A hob arbor with a BT50 taper sits in the spindle of a gear hobbing machine. Two of these parts, opposite each other on the spindle's front face, carry the torque into the arbor's flange. Dimensions are from the spindle's axis and front face.

- Spindle: a slot 25.4 mm wide and 8 mm deep, closed at a radius of 37.5 mm with 4 mm corners, and open at the rim, at 64.3 mm. The steel below it can be threaded.
- Arbor flange: 100 mm diameter, from 3 to 38 mm ahead of the face, with a V-groove round it from 17 mm on, and slots 25.7 mm wide whose floors lie at a radius of 35.4 mm.
- Torque: up to 1,480 N m in either direction, in shocks. Count nothing for the taper's grip.
- The arbor slides on and off at every hob change, and nothing may project past the spindle's rim.
- 24 a year.

Shock torque in both directions asks for a tight fit in the spindle and a tough steel. The key is milled from tempered 42CrMo4 to the slot's full 25.4 mm, while the arbor's slot leaves 0.3 mm for sliding on.

It is 27 mm high: 8 mm sit in the spindle and 16 mm reach into the flange. Radially it runs from 38 to 63 mm, so it clears the slot's closed end and stays 0.8 mm inside the rim, measured at its outer corners. Its 5 mm corners clear the slot's 4 mm ones.

That leaves a flat flank against the flange from 43 mm to √(50² - 12.7²) = 48.4 mm, measured along the key. Each key takes 1,480 N m / (2 x 0.0457 m) = 16 kN, on 5.4 x 16 mm less a corner lost to the groove, or about 200 N/mm², well within tempered steel.

The slot takes the push, and one M8 screw holds the key down. The push acts 11 mm above the face and tips the key, so its seat is to be tested at peak torque. Its head is sunk 14 mm, and a 25 mm screw then reaches 12 mm into the spindle.

The part in build123d (millimetres):

```python
"""Drive key. The origin lies on the spindle's axis at its front face; z runs into the spindle, x outward along the key."""

from functools import cache
from math import acos, sin, tan
from typing import NamedTuple
from build123d import *

CUT = Mode.SUBTRACT
UP = (Align.CENTER, Align.CENTER, Align.MIN)
DOWN = (Align.CENTER, Align.CENTER, Align.MAX)
WAYS = {"+z": (0, 0, 0), "-z": (180, 0, 0), "+x": (0, 90, 0), "-x": (0, -90, 0), "+y": (-90, 0, 0), "-y": (90, 0, 0)}
METRIC = {4: (0.7, 4.5, 7, 8, 3), 5: (0.8, 5.5, 8.5, 10, 4), 6: (1, 6.6, 10, 11, 5), 8: (1.25, 9, 13, 15, 6), 10: (1.5, 11, 16, 18, 8),
          12: (1.75, 13.5, 18, 20, 10), 16: (2, 17.5, 24, 26, 14), 20: (2.5, 22, 30, 33, 17), 24: (3, 26, 36, 40, 19)}


def on(way, x=0, y=0, z=0, turn=0):
    """A place whose own z axis points that way, turned about it."""
    return Pos(x, y, z) * Rot(*WAYS[way]) * Rot(0, 0, turn)


def both(half, about=0):
    return (about - half, about + half)


def long(span):
    return abs(span[1] - span[0])


def grid(us, vs):
    return [(u, v) for u in us for v in vs]


def oblong(us, vs, r=0):
    return [(us[0], vs[0], r), (us[1], vs[0], r), (us[1], vs[1], r), (us[0], vs[1], r)]


def path(points, radii, closed=True):
    """Straight lines through the points, with an arc at each corner that has a radius."""
    points, stations = [Vector(p) for p in points], []
    for k, (p, r) in enumerate(zip(points, radii)):
        if not r:
            stations.append([p])
            continue
        a, b = (points[k - 1] - p).normalized(), (points[(k + 1) % len(points)] - p).normalized()
        half = acos(a.dot(b)) / 2
        stations.append([p + a * (r / tan(half)), p + (a + b).normalized() * (r / sin(half) - r), p + b * (r / tan(half))])
    edges = []
    for k, here in enumerate(stations):
        if len(here) == 3:
            edges.append(Edge.make_three_point_arc(*here))
        if closed or k < len(stations) - 1:
            edges.append(Edge.make_line(here[-1], stations[(k + 1) % len(stations)][0]))
    return Wire(edges)


def spot(axis, u, v, w):
    """The point at w along an axis; u and v are the other two of x, y, z, in that order."""
    return {"x": (w, u, v), "y": (u, w, v), "z": (u, v, w)}[axis]


def sketch(axis, outline, at=0):
    """A face square to an axis, from corners (u, v) or (u, v, radius)."""
    return Face(path([spot(axis, p[0], p[1], at) for p in outline], [p[2] if len(p) > 2 else 0 for p in outline]))


def prism(axis, outline, span, mode=Mode.ADD):
    extrude(sketch(axis, outline, min(span)), long(span), dir=spot(axis, 0, 0, 1), mode=mode)


class Screws(NamedTuple):
    """A pattern of socket screws: thread, length, what they pass before the thread, and the depth of their counterbores."""
    d: int
    length: int
    grip: float
    places: list
    sunk: float = 0

    @property
    def wall(self):
        return self.grip + self.sunk


def pattern(way, face, points, about=(0, 0)):
    """Places for screws whose heads look that way and bear on the plane at face."""
    return [on(way, *spot(way[1], about[0] + u, about[1] + v, face)) for u, v in points]


def within(frames, screws):
    return [frame * p for frame in frames for p in screws.places]


def drill(screws, frame=Location()):
    """Clearance holes in the piece that stands at frame."""
    with Locations(*within([frame.inverse()], screws)):
        Cylinder(METRIC[screws.d][1] / 2, screws.grip, align=DOWN, mode=CUT)
        if screws.sunk:
            Cylinder(METRIC[screws.d][3] / 2, screws.sunk, align=UP, mode=CUT)


DRIVE_KEY_SCREWS = Screws(8, 25, 13, pattern("-z", -5, grid(both(50), [0])), 14)
DRIVE_KEY = oblong((38, 63), both(12.7), 5)
KEY_Z = (-19, 8)


@cache
def make_drive_key():
    with BuildPart() as p:
        prism("z", DRIVE_KEY, KEY_Z)
        drill(DRIVE_KEY_SCREWS)
    return p.part


result = make_drive_key()
```
